This gear drives a plastic drum at a third of the motor's speed and also works a crank. We need 400 a year. All distances run along the shaft from the motor's mounting face.

The motor gives 0.5 N m at 60 rpm. Its shaft is 6 mm, ends at 21 mm, and has a flat 0.5 mm deep from 9 mm on. The plate between motor and gear ends at 8 mm. The drum has 138 teeth of module 1, 20 degree pressure angle, from 19 to 25 mm, and its axis is 92 mm away.

A link is hung on a shoulder screw with an M3 thread 5 mm long, 8 mm off the gear's axis. The link swings across the drum's teeth and needs 2 mm of air behind them, so the screw's shoulder should seat at 27 mm. It runs dry indoors, and the fitter must be able to take it off.

The centre distance fixes the teeth: 2 x 92 - 138 = 46 at module 1. At a 23 mm pitch radius, 0.5 N m is a tooth force of 22 N, so aluminium is ample. It also gives the crank screw a metal thread.

The blank is turned and reamed to 6 mm, then hobbed. The teeth are 8 mm wide, from 19 to 27 mm, although the drum's are only 6. The extra 2 mm brings the end face out to where the link clears the drum.

The shaft ends at 21 mm, so the grip has to come from the other side. An 18 mm hub reaches back to 9 mm, 1 mm off the plate, and gives 12 mm on the shaft. An M4 set screw in the hub, at 14 mm, bears on the flat and lets the gear be pulled off. The crank's M3 thread is 6 mm deep in the end face and keeps 3.5 mm of metal to the bore.

CAD program (CadQuery, mm):

```python
"""Pinion. z = 0 is the end of its hub, 9 mm from the motor's mounting face; the crank's shoulder screw goes into its far face."""

import math
import cadquery as cq

DRUM_MODULE = 1
PINION_TEETH = 46
DRUM_BACKLASH = 0.15
GEAR_Y, GEAR_W = 11, 8  # each _Y counts from the plate's far face, 8 mm from the motor's mounting face
PINION_HUB, PINION_Y, PINION_SCREW_Y = 18, 1, 6
CRANK = 8
PITCH = {3: 0.5}
TAP_DRILL = {3: 2.5}


def sin(degrees):
    return math.sin(math.radians(degrees))


def cos(degrees):
    return math.cos(math.radians(degrees))


def polar(r, degrees, about=(0, 0)):
    return about[0] + r * cos(degrees), about[1] + r * sin(degrees)


def tapped_blind(d, depth, at):
    """A blind hole is drilled three pitches past its thread and ends in the drill's point."""
    r, core, deep = d / 2, TAP_DRILL[d] / 2, depth + 3 * PITCH[d]
    profile = [(0, 0), (r, 0), (r, -depth), (core, -depth), (core, -deep), (0, -deep - core * 0.6)]
    return cq.Workplane("XZ", origin=at).polyline(profile).close().revolve(360, (0, 0), (0, 1))


def tooth_points(module, teeth, backlash, tip=1.0, root=1.25):
    """For each tooth: root, pitch and tip point of its two involute flanks. The first tooth lies on +x."""
    pitch, base = module * teeth / 2, module * teeth / 2 * cos(20)
    involute = lambda r: math.degrees(math.tan(a := math.acos(min(base / r, 1))) - a)
    half = lambda r: math.degrees((math.pi * module / 2 - backlash) / 2 / pitch) + involute(pitch) - involute(r)
    radii = (pitch - root * module, pitch, pitch + tip * module)
    return [[polar(r, 360 * k / teeth + side * half(r)) for side in (-1, 1) for r in radii[::-side]] for k in range(teeth)]


def gear(module, teeth, backlash, z, width):
    points = tooth_points(module, teeth, backlash)
    profile = cq.Workplane("XY", origin=(0, 0, z)).moveTo(*points[0][0])
    for p, q in zip(points, points[1:] + points[:1]):
        profile = profile.threePointArc(p[1], p[2]).lineTo(*p[3]).threePointArc(p[4], p[5]).lineTo(*q[0])
    return profile.close().extrude(width)


PINION_L, PINION_BORE = GEAR_Y + GEAR_W - PINION_Y, 6

crank_hole = tapped_blind(3, 6, (*polar(CRANK, 45), PINION_L))
screw_hole = cq.Workplane("YZ", origin=(0, 0, PINION_SCREW_Y - PINION_Y)).circle(4 / 2).extrude(PINION_HUB / 2)

result = (
    cq.Workplane("XY")
    .circle(PINION_HUB / 2)
    .extrude(PINION_L)
    .faces("<Z")
    .edges()
    .chamfer(0.5)
    .union(gear(DRUM_MODULE, PINION_TEETH, DRUM_BACKLASH, PINION_L - GEAR_W, GEAR_W))
    .cut(cq.Workplane("XY").circle(PINION_BORE / 2).extrude(PINION_L))
    .cut(crank_hole)
    .cut(screw_hole)
)
```
